The yoke carries a robot's cleaning head, which tilts 4 degrees each way in it, on two upright rods that slide in the frame. The datum is the middle of the tilt axis. The head's foot is 90 mm wide, with a 47 mm radius behind; from each side a 16 mm shoulder stands out 40 mm along the axis, in two bushes 18 mm outside, with 11 mm bodies and 1 mm flanges. The rods are 16 mm with M10 ends, 72 mm to either side and 17 mm forward. The head's flat pan lies 17 mm below. A beam bars the way 40 mm forward. The frame's guides end 40 mm above, and must stop the yoke after 24 mm of lift. Hoses can twist the head about the vertical with 573 N m. Spray and salt water; 100 a year.

The beam stands close in front, so the two sides can only be joined behind. I mill the yoke from one block of 6061-T6: two cheeks, and a half-round bow of 12 x 20 mm that passes the foot with 5 mm to spare.

Each cheek is 37.6 mm wide. With two 1 mm flanges and 0.2 mm of play at either end, that fills the 40 mm shoulder. The twist loads each pivot with 573/0.13 = 4.4 kN, or 12.5 MPa on average over its two bushes.

The cheeks are also the stops. Their tops lie 16 mm above the axis and meet the guides after 24 mm. Their undersides, 36 mm to front and rear, stand 2.5 mm over the pan, which is 4 degrees of tilt.

The rods sit in bored seats 8 mm deep above their M10 threads, so the bore places them and not the thread.

The part in FreeCAD (millimetres):

```python
"""Head yoke. The origin lies 127 under the middle of the tilt axis; x runs along the axis, y forward, z up."""

import math
import FreeCAD as App
import Part
from FreeCAD import Vector

TILT_Z = 127
TILT = 4


def tan(angle):
    return math.tan(math.radians(angle))


ROD_X = 72
ROD_Y = 17
ROD_D = 16
YOKE_TOP, YOKE_IN, YOKE_SIDE, YOKE_TOE, YOKE_BOW, YOKE_BOW_H, YOKE_BUSH = 143, 46.2, 37.6, 36, (52, 64), 20, (16, 18, 12, 24, 1)
ROD_FOOT = YOKE_TOP - 8
SHROUD_TOP = 110
YOKE_LOW = round(SHROUD_TOP + YOKE_TOE * tan(TILT), 1)  # its toes are the tilt stops
RIGHT = Vector(1, 0, 0)
UP = Vector(0, 0, 1)

RODS = [(side * ROD_X, ROD_Y) for side in (-1, 1)]


def yoke_sides(low, high):
    return [
        Part.makeBox(YOKE_SIDE, 2 * YOKE_TOE, high - low, Vector(x, -YOKE_TOE, low))
        for x in (-YOKE_IN - YOKE_SIDE, YOKE_IN)
    ]


def yoke_flat():
    low = YOKE_TOP - YOKE_BOW_H
    base = Vector(0, 0, low)
    bow = Part.makeCylinder(YOKE_BOW[1], YOKE_BOW_H, base, UP, 180)
    bow.rotate(base, UP, 180)
    bow = bow.cut(Part.makeCylinder(YOKE_BOW[0], YOKE_BOW_H, base, UP))
    flat = bow.multiFuse(yoke_sides(low, YOKE_TOP)).removeSplitter()
    # upright edges where the bow runs into the sides
    corners = []
    for e in flat.Edges:
        c = e.CenterOfMass
        if e.BoundBox.ZLength > 1 and c.y < -1 and any(abs(math.hypot(c.x, c.y) - r) < 0.01 for r in YOKE_BOW):
            corners.append(e)
    return flat.makeFillet(8, corners)


yoke = yoke_flat().multiFuse(yoke_sides(YOKE_LOW, YOKE_TOP - YOKE_BOW_H)).removeSplitter()

holes = []
for x, y in RODS:
    # M10, under a bored seat that places the rod
    holes.append(Part.makeCylinder(10 / 2, YOKE_TOP - YOKE_LOW + 2, Vector(x, y, YOKE_LOW - 1)))
    holes.append(Part.makeCylinder(ROD_D / 2, YOKE_TOP - ROD_FOOT + 1, Vector(x, y, ROD_FOOT)))
reach = YOKE_IN + YOKE_SIDE + 1
holes.append(Part.makeCylinder(YOKE_BUSH[1] / 2, 2 * reach, Vector(-reach, 0, TILT_Z), RIGHT))
yoke = yoke.cut(holes).removeSplitter()

result = yoke
Part.show(result)
```
